- Closes the belt room at the back of a robot's elbow and keeps out coolant mist and grinding dust.
- Datum: the housing's rear face and the forearm axis through it.
- Housing outline: a circle of 79 mm radius round the axis, from which straight sides run up, tangent to it, to a flat top 122 mm above the axis and 102 mm wide, with corners of 13 mm radius.
- Eight M4 threads, at height / side: 117 / ±30, 52 / ±62, −4 / ±73, −53 / ±51 mm.
- Gasket: a band 10 to 12 mm wide along the outline, 1 mm thick, squeezed to 0.8.
- Behind the face, four 6 mm cables make a U-turn that stands 22 mm out of the joint, within 62 mm of the axis.
- It rides on the arm, so weight counts, and it may be knocked.
- 600 a year, removed for belt service.

The cables need depth only round the axis, so the cover is a flat lid with a round bulge. The bulge is 28 mm high with a 5 mm crown, which leaves 23 mm inside for a turn of 22. Its room is 129 mm across at the joint.

The lid follows the housing's outline and is 10 mm thick at its edge. The lowest two screws are 102 mm apart, and a thick rim keeps the gasket pressed between them. Where the box part lies, the lid is hollowed to 5 mm to save weight. The M4 heads sit in notches with 6 mm of metal under them. The upper four are 14 mm across. The lower four also cut into the bulge, and at 14 mm they would leave only 1.7 mm of its wall, too little for a sand casting, whose walls can shift by 1 mm. So these four are slots 10 mm wide, which leave 3.7 mm and give the 7 mm heads 1.5 mm all round. They run out through the edge, where a closed notch would leave a sliver of rim less than 1 mm thick.

A356 is light and takes knocks. The cover is sand cast with its joint face up. All hollows open that way, so it needs no core, only draft. The joint face is milled flat; the screw notches and holes are cut from outside.

CAD program (CadQuery, mm):

```python
"""Elbow cover."""

import math
import cadquery as cq

DRAFT = 1.1
SLOPE = math.tan(math.radians(DRAFT))
STOCK = 3                               # on faces that are machined
BARREL_R = 79
BOX_TOP = 122
BOX_HALF = 51
LID_T, LID_BULGE, LID_WALL = 10, 28, 5
LID_SCREWS = [(z, hand * y) for z, y in ((117, 30), (52, 62), (-4, 73), (-53, 51)) for hand in (1, -1)]
CLEAR = {3: 3.4, 4: 4.5, 5: 5.5, 6: 6.6, 8: 9, 10: 11, 12: 13.5}


def polar(radius, angle):
    return radius * math.cos(math.radians(angle)), radius * math.sin(math.radians(angle))


def tangent_angle(centre, radius, point, hand):
    """The angle at which a line from the point touches the circle."""
    dx, dy = point[0] - centre[0], point[1] - centre[1]
    return math.degrees(math.atan2(dy, dx) + hand * math.acos(radius / math.hypot(dx, dy))) % 360


def elbow_section(plane):
    """Barrel and motor box about the forearm axis: x is up."""
    radius = 13
    x, y = polar(BARREL_R, tangent_angle((0, 0), BARREL_R, (BOX_TOP, BOX_HALF), 1))
    tip = cq.Vector(BOX_TOP + BOX_HALF * SLOPE, 0)
    corner = cq.Vector(BOX_TOP, BOX_HALF)
    a, b = (tip - corner).normalized(), (cq.Vector(x, y) - corner).normalized()
    leg = radius / math.tan(a.getAngle(b) / 2)
    start, end = corner + a * leg, corner + b * leg
    return (
        cq.Workplane(plane)
        .moveTo(tip.x, 0)
        .lineTo(start.x, start.y)
        .tangentArcPoint((end.x, end.y), relative=False)
        .lineTo(x, y)
        .threePointArc((-BARREL_R, 0), (x, -y))
        .lineTo(end.x, -end.y)
        .tangentArcPoint((start.x, -start.y), relative=False)
        .close()
    )


def lid_casting():
    """z is back from the cover's joint face, which the gasket holds 0.8 off the housing's rear face; the bulge gives the wrist cables their turn."""
    plate = (
        elbow_section(cq.Plane(origin=(0, 0, -STOCK)))
        .extrude(LID_T + STOCK, taper=1.5)
        .faces(">Z").edges().fillet(2.5)
    )
    bulge = (
        cq.Workplane("XY", origin=(0, 0, LID_T - 3))
        .circle(BARREL_R - 3.5)
        .extrude(LID_BULGE - LID_T + 3, taper=4)
        .faces(">Z").edges().fillet(7)
    )
    return plate.union(bulge)


def lid_room():
    barrel = (
        cq.Workplane("XY", origin=(0, 0, -2 * STOCK))
        .circle(BARREL_R - 14)
        .extrude(2 * STOCK + LID_BULGE - LID_WALL, taper=3)
        .faces(">Z").edges().fillet(5)
    )
    box = (
        cq.Workplane("XY", origin=(70, 0, -2 * STOCK))
        .rect(70 - 2 * 12, 70 - 2 * 12)
        .offset2D(12)
        .extrude(2 * STOCK + LID_T - LID_WALL, taper=5)
    )
    return barrel.union(box)


LID_SEAT = cq.Plane(origin=(0, 0, LID_T - 4))

joint_face = (
    cq.Workplane("XY", origin=((BOX_TOP - BARREL_R) / 2, 0, 0))
    .rect(BOX_TOP + BARREL_R + 8, 2 * BARREL_R + 4)
    .extrude(-(2 * STOCK + 1))
)
notches = cq.Workplane(LID_SEAT).pushPoints(LID_SCREWS[:4]).circle(7).extrude(LID_BULGE - 4)
screws = cq.Workplane(LID_SEAT).pushPoints(LID_SCREWS).circle(CLEAR[4] / 2).extrude(-(LID_T - 4))

lid = lid_casting().cut(lid_room()).cut(joint_face).cut(notches)

# The lower four notches are narrow slots that run out through the edge, to spare the bulge's wall; x points outward
for x, y in LID_SCREWS[4:]:
    face = cq.Plane(origin=(x, y, LID_T - 4), xDir=(x, y, 0), normal=(0, 0, 1))
    lid = lid.cut(cq.Workplane(face).center(5, 0).slot2D(20, 10).extrude(LID_BULGE - 4))

result = lid.cut(screws)
```
